- Sits between a coil spring and the screw that sets its preload, in the hip of an exoskeleton.
- Spring: 13 mm outside, 1.6 mm wire, so 9.8 mm inside.
- Screw: M8 of hardened steel, with a dog point 5.5 mm across and 4 mm long, in line with the spring.
- Datum: the spring's end.
- Force: 70 N as fitted, up to about 130 N when the hip reaches its stop.
- The spring's far end leans as the hip moves; this end must stay centred on the screw.
- The screw is turned under load when the suit is set to its wearer.
- 60 a year.

The screw's point must turn while the spring stands still, so the part is a small thrust bearing. Phosphor bronze runs well against a hardened point.

A 9.5 mm spigot, 6 mm long, enters the spring with 0.15 mm of air all round and keeps it upright. A rim 13 mm across and only 1 mm thick takes the spring's end.

The point drops into a socket of 5.6 mm, sunk 3.5 mm deep through the rim into the spigot, so the seat lies inside the spring and costs almost no length. As the point is 4 mm long, it touches the bottom before the screw's shoulder reaches the rim. At 130 N the contact sees 5.5 MPa. The cap is turned and parted off, then held by its spigot, faced and drilled. A flat-ended 5.6 mm drill finishes the socket, as the cone that a common drill leaves would bear only on the edge of the screw's point.

The model, in build123d:

```python
"""Spring cap. Seats a centring spring on the point of its adjusting screw."""

import math
from build123d import *

SPRING_D = 13
SPRING_CAP, CAP_SPIGOT, CAP_SOCKET = 1, (9.5, 6), (5.6, 3.5)
DOWN = (Align.CENTER, Align.CENTER, Align.MAX)
CUT = Mode.SUBTRACT


def joined(runs):
    """A face bounded by corners (one point) and arcs (three points), with straight lines between them."""
    with BuildSketch(mode=Mode.PRIVATE) as sketch:
        with BuildLine():
            for run, after in zip(runs, runs[1:] + runs[:1]):
                if len(run) == 3:
                    ThreePointArc(*run)
                if (Vector(run[-1]) - Vector(after[0])).length > 1e-6:
                    Line(run[-1], after[0])
        make_face()
    return sketch.sketch


def outline(corners):
    """A polygon through (x, y) or (x, y, corner radius)."""
    points, runs = [Vector(c[:2]) for c in corners], []
    for k, (p, corner) in enumerate(zip(points, corners)):
        r = corner[2] if len(corner) > 2 else 0
        a, b = (points[k - 1] - p).normalized(), (points[(k + 1) % len(points)] - p).normalized()
        half = math.radians(a.get_angle(b)) / 2
        runs.append([p + a * (r / math.tan(half)), p + (a + b).normalized() * (r / math.sin(half) - r), p + b * (r / math.tan(half))] if r else [p])
    return joined(runs)


def turned(profile, mode=Mode.ADD):
    """Revolves corners (radius, z) about Z."""
    revolve(Plane.XZ * outline(profile), Axis.Z, mode=mode)


def facing(point, way):
    return Location(Plane(origin=point, z_dir=way))


def on_z(z, spots, way=1):
    """Places on a face square to Z; way is the side that is open."""
    return [facing((x, y, z), (0, 0, way)) for x, y in spots]


def holes(places, d, depth, mouth=0):
    """Plain holes; mouth is the diameter of a 90 degree lead-in or countersink."""
    with Locations(*places):
        Cylinder(d / 2, depth, align=DOWN, mode=CUT)
        if mouth:
            Cone(d / 2, mouth / 2, (mouth - d) / 2, align=DOWN, mode=CUT)


def stepped(steps, chamfer=0.3):
    """The corners of a stepped shaft, with a lead-in on each step that faces an end."""
    thickest, corners = max(range(len(steps)), key=lambda k: steps[k][0]), []
    for k, (d, z0, z1) in enumerate(steps):
        corners += [(d / 2 - chamfer, z0), (d / 2, z0 + chamfer)] if k <= thickest else [(d / 2, z0)]
        corners += [(d / 2, z1 - chamfer), (d / 2 - chamfer, z1)] if k >= thickest else [(d / 2, z1)]
    return corners


def spring_cap_steps():
    return [(CAP_SPIGOT[0], -CAP_SPIGOT[1], 0), (SPRING_D, 0, SPRING_CAP)]


with BuildPart() as cap:
    turned([(0, -CAP_SPIGOT[1]), *stepped(spring_cap_steps()), (0, SPRING_CAP)])
    holes(on_z(SPRING_CAP, [(0, 0)]), *CAP_SOCKET)

result = cap.part
```
